The front roller of a treadmill turns on a fixed shaft, and each end of that shaft needs a seat on the inner face of a side tube. Sizes are from the roller's axis and from that face.

- The shaft end is 25 mm in diameter and stops 1 mm short of the face. It has a 9 mm upright cross hole, 12 mm from the face, for an M8 x 40 screw.
- The roller is laid in from above, and must neither lift nor let its shaft turn.
- Load: up to 1.5 kN level, forward or back.
- A belt guard begins 25.5 mm from the face. The tube's top is 43 mm above the axis.
- A stick-on cable mount, 16 x 16, sits under the seat with its top 42 mm below the axis.
- The seat is painted before assembly.
- 120 a year.

An open-topped slot lets the roller drop in complete with its bearings. The slot is 25.8 mm wide for the 25 mm shaft, so some play remains after the laser's scatter and the paint. One M8 screw down through the shaft's cross hole holds it and stops it turning.

The seat is 20 mm S235 plate, cut by laser and welded to the tube. That stays 5.5 mm clear of the belt guard and leaves 4 mm of steel beside the M8 thread. The screw passes 25 mm of shaft and enters the seat by 15 mm; the thread is 18 mm deep in the 29.5 mm under the slot.

At 60 mm overall width, each prong is 17.1 mm wide. With 1.5 kN acting 12.5 mm above the slot's floor, it bends at about 19 MPa. The flat underside, 42 mm below the axis, takes the cable mount.

The model, in CadQuery:

```python
"""Front roller seat. The roller's axis is at x = y = 0, y is up, and the tube's face is at z = 20. DECK_IN and HOLD_X count from the treadmill's middle."""

import cadquery as cq

PITCH = {3: 0.5, 4: 0.7, 5: 0.8, 6: 1, 8: 1.25, 10: 1.5, 12: 1.75}  # ISO metric coarse
DECK_IN = 350
ROLLER_SEAT_H = 42
SHAFT_D, SHAFT_SLOT = 25, 25.8  # the shafts' ends keep 0.4 or more of play after the cut's scatter and the coat
HOLD_X = 338


def rect(x0, x1, y0, y1, r, height):
    return (
        cq.Workplane("XY")
        .center((x0 + x1) / 2, (y0 + y1) / 2)
        .rect(x1 - x0, y1 - y0)
        .extrude(height)
        .edges("|Z")
        .fillet(r)
    )


def tap(d, plane, depth):
    """Blind threads, drilled three pitches deeper."""
    thread = plane.circle(d / 2).extrude(depth)
    core = plane.circle(round(d - PITCH[d] + 0.01, 1) / 2).extrude(depth + 3 * PITCH[d])
    return thread.union(core)


part = rect(-30, 30, -ROLLER_SEAT_H, 12, 3, 20)
part = part.cut(rect(-SHAFT_SLOT / 2, SHAFT_SLOT / 2, -SHAFT_D / 2, 20, 2, 20))
part = part.cut(tap(8, cq.Workplane("XZ", origin=(0, -SHAFT_D / 2, HOLD_X - DECK_IN + 20)), 18))

result = part
```
